Insulation is needed for the two long walls of a drone's battery bay, 80 pieces a year. Outside, the air may be at 200 °C for 72 seconds, 160 °C hotter than the battery. On each wall there is a free length of 167 mm between two corner guides, and 165 mm of height from the tray's floor to the lid's lining; the floor's bend has an inside radius of 2 mm. The battery slides past 7.5 mm from the wall. An M4 nut, 7.9 mm across and 2 mm high, stands out from the wall 25 mm from the front guide and 111.5 mm above the floor.

Heat for only 72 seconds calls for a poor conductor, not a thick one. Aerogel felt at about 0.025 W/m·K, 5 mm thick, passes 0.025 × 0.027 m² × 160 / 0.005 = 22 W, or 1.6 kJ in one discharge. It leaves 2.5 mm to the sliding battery, so the pack rubs on the guides and not on the felt.

The piece is 167 x 163 mm, laser-cut from the mat. It fills the length between the guides and starts 2 mm above the floor, clear of the bend. Its corners are rounded to 3 mm.

A 12 mm hole clears the nut. On the opposite wall the piece is turned over end for end in height, and the nut then falls on the other side of its middle. So there are two holes, 28 mm above and below the middle, and one cut shape serves both walls.

CAD program (CadQuery, mm):

```python
"""Side liner, drawn flat: x from the front guide, y along the height from the piece's middle, which is 83.5 above the tray's floor, z from the wall."""

import cadquery as cq

SIDES = (-1, 1)
SHEET = 1.5
ARM_Z = 600
PLATE_GAP = 62
LOW_TOP = ARM_Z - PLATE_GAP / 2
BAY_FRONT = -150
BAY_REAR = 178
BAY_TOP = 742
BAY_X = (BAY_FRONT + BAY_REAR) / 2
BAY_SCREW_Z = 682
BAY_SCREWS_X = (-110, 110)
LID_T = 1.5
LINER_T = 5
LINER_FRONT = BAY_FRONT + 2 * SHEET
LINER_FOOT = LOW_TOP + SHEET
GUIDE_T = 6.5
GUIDE_W = 26
BATTERY_L = 204
BATTERY_PLAY = 1
BATTERY_FRONT = LINER_FRONT + GUIDE_T + BATTERY_PLAY
BULKHEAD_X = BATTERY_FRONT + BATTERY_L + BATTERY_PLAY + GUIDE_T
BATTERY_Z = (LINER_FOOT + LINER_T, BAY_TOP - LID_T - LINER_T)

LINER_H, SIDE_LINER_X = BATTERY_Z[1] - LINER_FOOT - 2, LINER_FRONT + GUIDE_W
length = BULKHEAD_X - GUIDE_W - SIDE_LINER_X
width = LINER_H
openings = [(BAY_X + BAY_SCREWS_X[0] - SIDE_LINER_X, s * (BAY_SCREW_Z - LINER_FOOT - 2 - LINER_H / 2)) for s in SIDES]

result = (
    cq.Workplane("XY")
    .box(length, width, LINER_T, centered=(False, True, False))
    .edges("|Z")
    .fillet(3)
    .faces(">Z")
    .workplane(origin=(0, 0, 0))
    .pushPoints(openings)
    .hole(12)
)
```
